A robot thumb's first link swings it round the palm. Datum: the swing axis z, with x away from the palm.

- Palm: two lugs, 21.4 mm apart (z -10.2 to 11.2), for a 3 × 30 mm pin grooved in its middle third. Swing 82°; fixed stops meet the link at x 2, 4.6 to 9.5 mm from the axis.
- Next link: hinge at (22.8, 2.1, 9.7), axis (0.25, 0.97, 0.01), thumb direction (0.85, -0.22, 0.48). Eye 6.2 mm wide, screw shoulder 2.98 mm. It must stop at 70°.
- Cord: 0.8 mm, from (-15, 8.5, -6.5), 170 N at most, where its clutch slips; 0.3 N m of swing from 60 N. Rollers 4.6 × 2 mm on 1.5 mm pins.
- Springs: 4 mm, one to the palm, one to the next link.
- Cover: M2.5 screw at (12.5, -3.7, -10.6), 3 mm peg at (18, -7, -0.3), both along (0.56, -0.08, -0.83).
- 40 a year.

Two axes at odd angles, a fork and several crossing holes leave little but sintering at 40 a year. The material is PA12. The barrel stands upright in the machine, and its bore, the fork and the pin holes are finished in a jig.

The barrel is 8 mm across and 21 mm long. The pin's grooves bite in it, and its ends turn in the palm's lugs.

The cord must reach the link from any angle of the swing. A roller near (11.5, 7.2, 4.6) receives it through a slot that fans out, so the cord doesn't rub on the slot's sides. In the first 14° of the swing the taut cord runs clear of this roller, straight from the one at the hinge, and passes up to 0.54 mm outside its place on the roller. With only 0.4 mm beside that place, the slot's side would stand 0.14 mm in its way, so that side is set back by another 0.6 mm and leaves the cord 0.45 mm. The cord's lever about the swing axis is then 5.7 mm at its shortest, and 0.3 N m takes 53 N before friction. A second roller leads the cord to the hinge.

A flat face at x 2 meets the palm's stops. Two pads in the fork stop the next link at 70°. A boss takes a brass insert for the cover's screw, and a 3.2 mm hole takes its peg.

The part in CadQuery (millimetres):

```python
"""Thumb base."""

import math
import cadquery as cq

GAP = 0.3  # running gap between printed faces
SIDE_GAP = 0.2  # beside a tongue or a barrel
PIN_PRESS = 0.05
SKIM = 0.02
LEAD_IN = 0.4  # chamfer on seats and shaft ends
FAR = 20  # a cutter's reach past a digit
CLEAR = {2.5: 2.9, 3: 3.4}  # clearance holes by thread
INSERT_L = 4
HEAD_SIDE = {"index": 1, "middle": -1, "ring": -1, "little": -1, "thumb": 1}  # from which each knuckle's screw goes in
DIGIT_N = (2.3, 2.8)  # fullness of a digit's section: back, gripping side
STUB = (8.2, -9, 7)
THUMB_ROWS = [(-4, *STUB[:2], 7.5), (8, *STUB[:2], 7.5), (20, 7.7, -8.9, 6.8), (35.5, 7.3, -8.7, 6.5)]
KNUCKLE = (8.4, 1.2, 6.3, -7.3, 7, 12)
THUMB_JOINT = (*KNUCKLE[:4], 5, 8.4)
CHEEK_R, CHEEK_SLOPE = 6.8, 15
EYE_R, EYE_W = 3.3, 6.2  # the tongue's bearing
PIVOT_BORE = 3.02
PIVOT_L = 10
PIVOT_SEAT = -5.4
PIVOT_HEAD = (5, 2)
NUT_FLATS = 4  # ISO 4035 M2
EYE_ROOM, NUT_SEAT = EYE_W / 2 + SIDE_GAP, PIVOT_SEAT + PIVOT_L
CORD_D = 0.8
WAY_W = 2.4
WAY_FLOOR = 0.7
GUIDE_L = 8
GUIDE_HOLE = 1.55
ROLLER_D = 4
GUIDE_LIFT = (ROLLER_D + CORD_D) / 2  # from a roller's axis to the cord's
SPRING_WAY = 4.6
SPRING_Y = -5.2
ANCHOR_D = 1.5
ANCHOR_L = 10
ROOT_ANCHOR_Z = 10
HOOK = 1
SWING_AT = (22, 7, 40)
SWING_TILT = 25
THUMB_AT, THUMB_LEAN, THUMB_ROLL = (44.8, 13, 47.9), 58, 62
BARREL_R = 4
BARREL_FROM = -10
BARREL_TO = 11
SWING_PIN_D = 3
THUMB_RANGE, THUMB_STOP = 70, (2.9, 5, 3)  # of the thumb's middle joint; the two pads that stop it: y from and to on the segment's face, depth
BASE_FACE, BASE_STUB = 2, -17.5  # the face that meets the frame's two stops
BASE_ROWS = [(BARREL_FROM, -2, 13, -6, 2), (-4, -3, 17, -8, 5), (3, -4, 19, -8.5, 8), (BARREL_TO - 1, -4, 18, -8.5, 8)]
SWING_ROLLER, SWING_ROLLER_TURN, SLOT_FAN, SLOT_FLARE = -13.2, -30, (-14, 60), 12  # the cord comes to this roller on the thumb's line through a slot, which fans out in its plane and flares across it
SLOT_BACK = 0.6  # the slot's side is set back by this, for the cord runs outside the roller at the start of the swing
SWING_HOOK = (-3.4, -7.3, -5)  # the swing spring's pin in the base
THUMB_COVER_AT, THUMB_COVER_LEAN = (19, 6, 20), 20  # the cover is drawn along the palm's edge
THUMB_SCREW_AT, THUMB_SCREW_WAY, THUMB_SCREW_SEATS = (12.9, -8.2, 15), (0.77, -0.42, -0.48), (1, 3.2)  # depth of the head's seat and of the boss
COVER_PEG_AT, COVER_PEG_D, COVER_PEG_L, COVER_PEG_PLAY, COVER_PEG_DEEP = (12, -5.5, 28.5), 3, 4, 0.2, 4.6  # a peg along the screw's way, 11 from it, stands in the base and keeps the cover from turning


def pos(x=0, y=0, z=0):
    return cq.Location(cq.Vector(x, y, z))


def turn(axis, angle):
    return cq.Location(cq.Vector(0, 0, 0), cq.Vector(*axis), angle)


X, Y, Z = (1, 0, 0), (0, 1, 0), (0, 0, 1)
SWING = pos(*SWING_AT) * turn(X, -SWING_TILT)
THUMB_COVER = pos(*THUMB_COVER_AT) * turn(Y, THUMB_COVER_LEAN)
THUMB = pos(*THUMB_AT) * turn(Y, THUMB_LEAN) * turn(Z, THUMB_ROLL)
THUMB_IN_BASE = SWING.inverse * THUMB


def facing(at, way):
    """A place at a point, with its z along a direction."""
    return cq.Location(cq.Plane(cq.Vector(*at), None, cq.Vector(*way)))


def placed(place, body):
    return cq.Workplane(obj=body.val().moved(place))


def bore(place, d, depth, above=0):
    """The cutter of a flat-bottomed hole, down from a place."""
    return cq.Workplane(cq.Plane(place * pos(0, 0, above))).circle(d / 2).extrude(-depth - above)


def eased(rows, count):
    """Rows at even steps, on curves that pass through the given ones and never overshoot them."""
    steps = [math.hypot(b[0] - a[0], max(abs(v - u) for u, v in zip(a[1:], b[1:]))) for a, b in zip(rows, rows[1:])]
    rates = [[(v - u) / h for u, v in zip(a, b)] for a, b, h in zip(rows, rows[1:], steps)]
    slopes = [rates[0], *([2 * p * q / (p + q) if p * q > 0 else 0 for p, q in zip(a, b)] for a, b in zip(rates, rates[1:])), rates[-1]]
    out = []
    for i in range(count):
        s, k = i * sum(steps) / (count - 1), 0
        while k < len(steps) - 1 and s > steps[k]:
            s, k = s - steps[k], k + 1
        t, h = s / steps[k], steps[k]
        out.append([(1 + 2 * t) * (1 - t) ** 2 * a + t * (1 - t) ** 2 * h * p + t * t * (3 - 2 * t) * b + t * t * (t - 1) * h * q for a, b, p, q in zip(rows[k], rows[k + 1], slopes[k], slopes[k + 1])])
    return out


def oval(z, x0, x1, y0, y1, n=2.1, n_front=None):
    """A closed section at height z. n: 2 an ellipse, 3 full."""
    points = []
    for k in range(24):
        c, s = math.cos(math.radians(15 * k + 97.5)), math.sin(math.radians(15 * k + 97.5))
        power = n_front if n_front and s > 0 else n
        r = (abs(c) ** power + abs(s) ** power) ** (-1 / power)
        points.append(cq.Vector((x0 + x1 + (x1 - x0) * r * c) / 2, (y0 + y1 + (y1 - y0) * r * s) / 2, z))
    return cq.Wire.assembleEdges([cq.Edge.makeSpline(points, periodic=True, parameters=list(range(25)))])


def skin(sections):
    """A smooth solid through rows of ovals."""
    return cq.Workplane(obj=cq.Solid.makeLoft([oval(*section) for section in sections]))


def block(x0, x1, y0, y1, z0, z1):
    return cq.Workplane("XY").box(x1 - x0, y1 - y0, z1 - z0, centered=False).translate((x0, y0, z0))


def across(outline, width):
    """An outline in y and z, drawn out along x."""
    return cq.Workplane("YZ").workplane(offset=-width / 2).polyline(outline).close().extrude(width)


def disc(radius, width):
    """A round about the hinge."""
    return cq.Workplane("YZ").workplane(offset=-width / 2).circle(radius).extrude(width)


def turned(profile):
    """A profile of (radius, z) turned about z."""
    return cq.Workplane("XZ").polyline(profile).close().revolve(360, (0, 0, 0), (0, 1, 0))


MITRE = GAP * math.sqrt(2)  # the faces that meet at a quarter turn stand back by this
HINGE = facing((0, 0, 0), (-1, 0, 0))


def cheek(radius, mitre):
    """Side view of a fork's cheek: round toward the grip, a slope toward the back."""
    a = math.radians(CHEEK_SLOPE)
    return [(-FAR, -FAR), (FAR, -FAR), (FAR, mitre - FAR + 1), (1, mitre), (0, 0), (-radius * math.sin(a), radius * math.cos(a)), (-FAR, radius / math.cos(a) - FAR * math.tan(a))]


def guide(joint, side=1):
    """The place of the cord's roller and its pin, past a hinge or before it."""
    return pos(0, joint[4], side * joint[5]) * turn(Y, 90)


def fork_waste(joint, span=2 * FAR):
    """What is cut from a far end to leave two cheeks and the spring's slot."""
    width, heel, slot, slot_from = joint[:4]
    room = [(-FAR, heel), (0, heel), (0, -MITRE), (FAR, -FAR - MITRE), (FAR, FAR), (-FAR, FAR)]
    reach = block(-FAR, FAR, -FAR + 1, FAR / 2, -FAR, FAR)
    cheeks = across(cheek(CHEEK_R, -1 - MITRE), 3 * FAR).union(disc(CHEEK_R, 3 * FAR))
    return (
        block(-span / 2, span / 2, -FAR + 1, FAR / 2, -FAR / 2 - 1, FAR)
        .cut(cheeks)
        .union(across(room, width + 2 * SIDE_GAP).cut(disc(EYE_R - 0.1, width + 2 * SIDE_GAP)).intersect(reach))
        .union(across(room, 2 * EYE_ROOM).union(disc(EYE_R + GAP, 2 * EYE_ROOM)).intersect(reach))
        .union(block(-slot / 2, slot / 2, -FAR + 1, 0.1 - EYE_R, slot_from, heel + 1))
    )


def hinge_axis(side):
    """A place on a hinge, its z toward the screw's head and its x toward the grip."""
    return cq.Location(cq.Plane(cq.Vector(0, 0, 0), cq.Vector(0, 1, 0), cq.Vector(side, 0, 0)))


def pivot_waste(stock, side=-1):
    """The hinge screw's bore, its head's recess and its nut's."""
    waste = (
        cq.Workplane("XY")
        .cylinder(-2 * PIVOT_SEAT, (PIVOT_BORE - stock) / 2)
        .union(cq.Workplane("XY").workplane(offset=-PIVOT_SEAT).circle(PIVOT_HEAD[0] / 2 + SIDE_GAP).extrude(FAR / 2))
        .union(cq.Workplane("XY").workplane(offset=-NUT_SEAT).polygon(6, (NUT_FLATS + SIDE_GAP) / math.cos(math.pi / 6)).extrude(-FAR / 4))
    )
    return placed(hinge_axis(side), waste)


def anchor(z):
    """The place of a spring's cross pin."""
    return pos(0, SPRING_Y, z) * HINGE


THUMB_SCREW = facing(THUMB_SCREW_AT, THUMB_SCREW_WAY)
COVER_SEAT_IN_BASE = SWING.inverse * THUMB_COVER * THUMB_SCREW * pos(0, 0, -THUMB_SCREW_SEATS[1])
SWING_ANCHOR = pos(*SWING_HOOK)
COVER_PEG = facing(COVER_PEG_AT, THUMB_SCREW_WAY)
COVER_PEG_IN_BASE = SWING.inverse * THUMB_COVER * COVER_PEG
BASE_ROLLER = THUMB_IN_BASE * pos(0, THUMB_JOINT[4] - GUIDE_LIFT, SWING_ROLLER) * turn(Z, SWING_ROLLER_TURN) * pos(GUIDE_LIFT, 0, 0) * turn(X, -90)


def cord_slot():
    """The room of the base's roller, and of the cord that comes to it from any place of the swing."""
    room, flare = GUIDE_LIFT + CORD_D, WAY_W / 2 + 1.5 * FAR * math.tan(math.radians(SLOT_FLARE))
    edge = room + SLOT_BACK
    first, last = (math.radians(angle) for angle in SLOT_FAN)
    return (
        cq.Workplane("XY")
        .workplane(offset=-flare)
        .circle(room)
        .extrude(2 * flare)
        .polyline([(-edge, -GUIDE_LIFT), (0, -GUIDE_LIFT), (0, 0), (-edge, 0)])
        .close()
        .extrude(2 * flare)
        .polyline([(-edge, 0), (2 * FAR * math.sin(first) - edge, 2 * FAR * math.cos(first)), (2 * FAR * math.sin(last), 2 * FAR * math.cos(last)), (room * math.cos(last), -room * math.sin(last))])
        .close()
        .extrude(2 * flare)
        .intersect(turned([(0, -WAY_W / 2), (room, -WAY_W / 2), (room + 1.5 * FAR, -flare), (room + 1.5 * FAR, flare), (room, WAY_W / 2), (0, WAY_W / 2)]))
    )


stock = SKIM

x, y, z = SWING_HOOK
half, back, front = (*STUB[:2], THUMB_ROWS[0][3])
stub = skin([(height, -half, half, back, front, *DIGIT_N) for height in (BASE_STUB, CHEEK_R + 1)])
base = (
    skin(eased(BASE_ROWS, 8))
    .union(placed(THUMB_IN_BASE, stub))
    .union(cq.Workplane(cq.Plane(COVER_PEG_IN_BASE * pos(0, 0, -GAP))).circle(COVER_PEG_D / 2 + 1.7).extrude(-COVER_PEG_L - 3))
    .union(cq.Workplane(cq.Plane(COVER_SEAT_IN_BASE)).circle(3.5).extrude(-INSERT_L - 2))
    .cut(block(-FAR, BASE_FACE, -FAR, FAR, -FAR, FAR))
)

# lug for the return spring
lug = cq.Sketch().arc((x, y), 2.2, 0, 360).arc((BASE_FACE, -3), 2.8, 0, 360).hull()
base = base.union(cq.Workplane("XY").workplane(offset=z - ANCHOR_L / 2).placeSketch(lug).extrude(ANCHOR_L))
base = base.cut(placed(THUMB_IN_BASE, fork_waste(THUMB_JOINT, 2 * STUB[0] + 2)))

near, far, deep = THUMB_STOP
pad = across([(near, near + MITRE), (far, far + MITRE), (far + deep, far + MITRE - deep), (near + deep, near + MITRE - deep)], EYE_ROOM - WAY_W / 4)
for side in (-1, 1):
    base = base.union(placed(THUMB_IN_BASE * turn(X, -THUMB_RANGE) * pos(side * (EYE_ROOM - GAP), 0, 0), pad))

base = (
    base.cut(placed(THUMB_IN_BASE, pivot_waste(stock, HEAD_SIDE["thumb"])))
    .cut(block(-FAR, BASE_FACE, -FAR, 0, z - SPRING_WAY / 2, z + SPRING_WAY / 2))
    .cut(placed(BASE_ROLLER, cord_slot()))
    .union(cq.Workplane("XY").workplane(offset=BARREL_FROM).circle(BARREL_R).extrude(BARREL_TO - BARREL_FROM))
    .cut(bore(SWING_ANCHOR, ANCHOR_D - stock, FAR, ANCHOR_L / 2 + 0.5))
    .cut(bore(THUMB_IN_BASE * pos(0, SPRING_Y, KNUCKLE[1]), SPRING_WAY, KNUCKLE[1] + ROOT_ANCHOR_Z + HOOK + 0.5, 0.5))
    .cut(bore(THUMB_IN_BASE * anchor(-ROOT_ANCHOR_Z), ANCHOR_D - stock, FAR, ANCHOR_L / 2 + 0.5))
    .cut(placed(THUMB_IN_BASE, block(-WAY_W / 2, WAY_W / 2, WAY_FLOOR, FAR / 2, -THUMB_JOINT[5] - GUIDE_LIFT - GAP, 0)))
)
for place in (THUMB_IN_BASE * guide(THUMB_JOINT, -1), BASE_ROLLER):
    base = base.cut(bore(place, GUIDE_HOLE - stock, GUIDE_L / 2, FAR / 2))

peg, mouth = (COVER_PEG_D + COVER_PEG_PLAY - stock) / 2, COVER_PEG_D / 2 + LEAD_IN
peg_hole = turned([(0, -COVER_PEG_DEEP), (peg, -COVER_PEG_DEEP), (peg, peg - mouth - GAP), (mouth, -GAP), (mouth, 0), (0, 0)])
base = (
    base.cut(placed(COVER_PEG_IN_BASE, peg_hole))
    .cut(bore(pos(0, 0, BARREL_TO), SWING_PIN_D - PIN_PRESS - stock, BARREL_TO - BARREL_FROM + 1, 1))
    .cut(bore(COVER_SEAT_IN_BASE, 8, 0, 5))
    .cut(bore(COVER_SEAT_IN_BASE, 2.5 + 1, INSERT_L))
    .cut(bore(COVER_SEAT_IN_BASE, CLEAR[2.5], INSERT_L + 1))
)

result = base
```
